The slow side of an 8:1 planetary drive needs a member that takes torque from three planets and turns a rack pinion below. Heights are measured down from the face under the planets.

1. Three 20 mm pins at radius 54, with 35 mm thrust washers round them.
2. Room for the upper part: 154 mm diameter, 21 mm deep.
3. Two tapered bearings, 50 mm bore, at 21 to 41 and 51 to 71 mm, backs outward, with a loose spacer between.
4. Pinion: 40 mm bore, from 71 to 124 mm, with a 12 × 8 × 45 key for its angle. It must be pressed home and clamp the bearings.
5. Peak torque 486 N m. Tooth forces at 104 mm down and 51 mm off the axis: 9.5 kN tangential, 3.7 kN radial, 3.4 kN axial. They reverse.
6. Runs in grease at up to 375 rpm; 200 a year.

Flange and shaft are one piece, so no joint between them has to pass the reversing 486 N m. I turn it from quenched and tempered 42CrMo4 bar and grind the seats last.

I check the shaft where the 40 mm seat meets the lower bearing, 34 mm above the tooth forces. They bend it with about 440 N m, or 70 MPa; torsion adds 39 MPa of shear, together 97 MPa. The key seat, 5 mm lower, raises this to about 102 MPa.

The flange is 148 mm across and 18 mm thick: 3 mm clear all round and below, and wide enough to back the thrust washers fully. Its pin holes are reamed to 19.96 mm, so the pins press in.

A 60 mm shoulder stops the upper bearing. The pinion's seat is 40.05 mm for a press fit. It takes some 70 kN to push on, too much for an M12 screw, so a press drives the pinion home until it holds bearings and spacer tight against the shoulder. The shaft ends 1 mm short of the pinion's face, so an end cap on the M12 thread bears on the pinion and keeps it there.

The part in build123d (millimetres):

```python
"""Planet carrier. z points up, and the face under the planets, from which the brief measures down, is at z = 25."""

import math
from collections import namedtuple
from build123d import *

PITCH = {5: 0.8, 6: 1, 8: 1.25, 10: 1.5, 12: 1.75, 14: 2, 16: 2, 20: 2.5, 24: 3, 33: 2}  # ISO 261; M33 is fine
LEAD = 0.5  # lead-in of tapped and reamed holes
RUN_OUT = 2.5  # pitches drilled beyond a blind thread
Holes = namedtuple("Holes", "name kind d depth at through out lead point", defaults=(False, (0, 0, 1), None, 140))
DOWN = (0, 0, -1)


def polar(r, angle, centre=(0, 0)):
    return centre[0] + r * math.cos(math.radians(angle)), centre[1] + r * math.sin(math.radians(angle))


def bolt_circle(r, count, z, first=0):
    return [(*polar(r, first + k * 360 / count), z) for k in range(count)]


REGISTER_H = 3
DRIVE_PLATE_H = 23
BEARING_BORE = 50
BEARING_W = 20
BEARING_Z = (-46, -16)
CONE_SEAT = BEARING_BORE + 0.02
SEAL_BORE = 60
GEAR_MODULE = 1.5
SUN_TEETH = 18
PLANET_TEETH = 54
PLANETS = 3
ORBIT = GEAR_MODULE * (SUN_TEETH + PLANET_TEETH) / 2
GEAR_Z = DRIVE_PLATE_H + REGISTER_H
PIN_D = 20
PIN_PRESS = 0.04
THRUST_T = 1
CARRIER_D = 148
CARRIER_T = 18
CARRIER_Z = GEAR_Z - THRUST_T
PINION_Z = -99
PINION_BORE = 40
PINION_KEY = (12, 8, 45, 5, 3.3)
PINION_KEY_Z = PINION_Z + 26
PINION_SEAT = PINION_BORE + 0.05
CARRIER_SECTION = [(0, PINION_Z + 1), (PINION_SEAT, PINION_Z + 1, 1), (PINION_SEAT, BEARING_Z[0] + 1), (CONE_SEAT, BEARING_Z[0] + 1, 1),
                   (CONE_SEAT, BEARING_Z[1] + BEARING_W), (SEAL_BORE, BEARING_Z[1] + BEARING_W), (SEAL_BORE, CARRIER_Z - CARRIER_T),
                   (CARRIER_D, CARRIER_Z - CARRIER_T, 1), (CARRIER_D, CARRIER_Z, 1), (0, CARRIER_Z)]
CARRIER_HOLES = [Holes("planet pins", "ream", PIN_D - PIN_PRESS, CARRIER_T, bolt_circle(ORBIT, PLANETS, CARRIER_Z), True)]
CARRIER_END_HOLE = Holes("pinion screw", "tap", 12, 25, [(0, 0, PINION_Z + 1)], out=DOWN, lead=0.3)


def rounded(corners):
    """For each corner (u, v, radius) of a closed outline: where its arc begins, its middle, its end, and its radius, + turning left."""
    points, arcs = [Vector(*c[:2]) for c in corners], []
    for k, (corner, p) in enumerate(zip(corners, points)):
        r = corner[2] if len(corner) > 2 else 0
        a, b = (points[k - 1] - p).normalized(), (points[(k + 1) % len(points)] - p).normalized()
        if not r:
            arcs.append((p, p, p, 0))
            continue
        half = math.acos(a.dot(b)) / 2
        middle = p + (a + b).normalized() * (r / math.sin(half) - r)
        arcs.append((p + a * (r / math.tan(half)), middle, p + b * (r / math.tan(half)), math.copysign(r, b.cross(a).Z)))
    return arcs


def counter_clockwise(corners):
    area = sum(a[0] * b[1] - b[0] * a[1] for a, b in zip(corners, corners[1:] + corners[:1]))
    return corners if area > 0 else corners[::-1]


def outline(plane, corners):
    arcs = rounded(counter_clockwise(corners))
    with BuildSketch(plane) as sketch:
        with BuildLine():
            for before, (start, middle, end, r) in zip(arcs[-1:] + arcs, arcs):
                if (start - before[2]).length > 1e-6:
                    Line(before[2], start)
                if r:
                    ThreePointArc(start, middle, end)
        make_face()
    return sketch.sketch


def end_view(x):
    """Sketch plane of y and z."""
    return Plane.YZ.offset(x)


def chamfered(section):
    """The corners (radius, z) of a turned section with its chamfers."""
    points, result = [Vector(c[0] / 2, c[1]) for c in section], []
    for k, (corner, p) in enumerate(zip(section, points)):
        ends = [p + (q - p).normalized() * corner[2] for q in (points[k - 1], points[(k + 1) % len(points)])] if len(corner) > 2 else [p]
        result += [(e.X, e.Y) for e in ends]
    return result


def turned(section, mode=Mode.ADD):
    revolve(outline(Plane.XZ, chamfered(section)), Axis.Z, mode=mode)


def pilot(holes):
    """Diameter and depth of the drilled hole under a thread or reamed seat."""
    if holes.kind == "tap":
        return round(holes.d - PITCH[holes.d], 1), holes.depth + RUN_OUT * PITCH[holes.d]
    return (round(holes.d) - (0.2 if holes.d < 13 else 0.5), holes.depth + 0.6 * (holes.point == 140)) if holes.kind == "ream" else (holes.d, holes.depth)


def lead_in(holes):
    return LEAD * (holes.kind in ("tap", "ream")) if holes.lead is None else holes.lead


def hole_shape(holes):
    (d, depth), lead = pilot(holes), lead_in(holes)
    section = [(0, 0), (holes.d + 2 * lead, 0)] + [(holes.d, -lead)] * bool(lead) + [(holes.d, -holes.depth)]
    if holes.through or holes.kind == "flat":
        section += [(0, -holes.depth)]
    else:
        section += [(d, -holes.depth)] * (d < holes.d) + [(d, -depth)] * (depth > holes.depth) + [(0, -depth - d / 2 / math.tan(math.radians(holes.point / 2)))]
    with BuildPart() as shape:
        turned(section)
    return shape.part


def drill(table):
    shapes = [hole_shape(holes) for holes in table]
    add([shape.moved(Plane(at, z_dir=holes.out).location) for holes, shape in zip(table, shapes) for at in holes.at], mode=Mode.SUBTRACT)


def key_seat(shaft, key, z, mode=Mode.SUBTRACT):
    with BuildSketch(end_view(shaft / 2 - key[3])) as seat:
        with Locations((0, z)):
            SlotOverall(key[2], key[0], rotation=90)
    extrude(seat.sketch, key[1], mode=mode)


with BuildPart() as carrier:
    turned(CARRIER_SECTION)
    key_seat(PINION_BORE, PINION_KEY, PINION_KEY_Z)
    drill(CARRIER_HOLES + [CARRIER_END_HOLE])

result = carrier.part
```
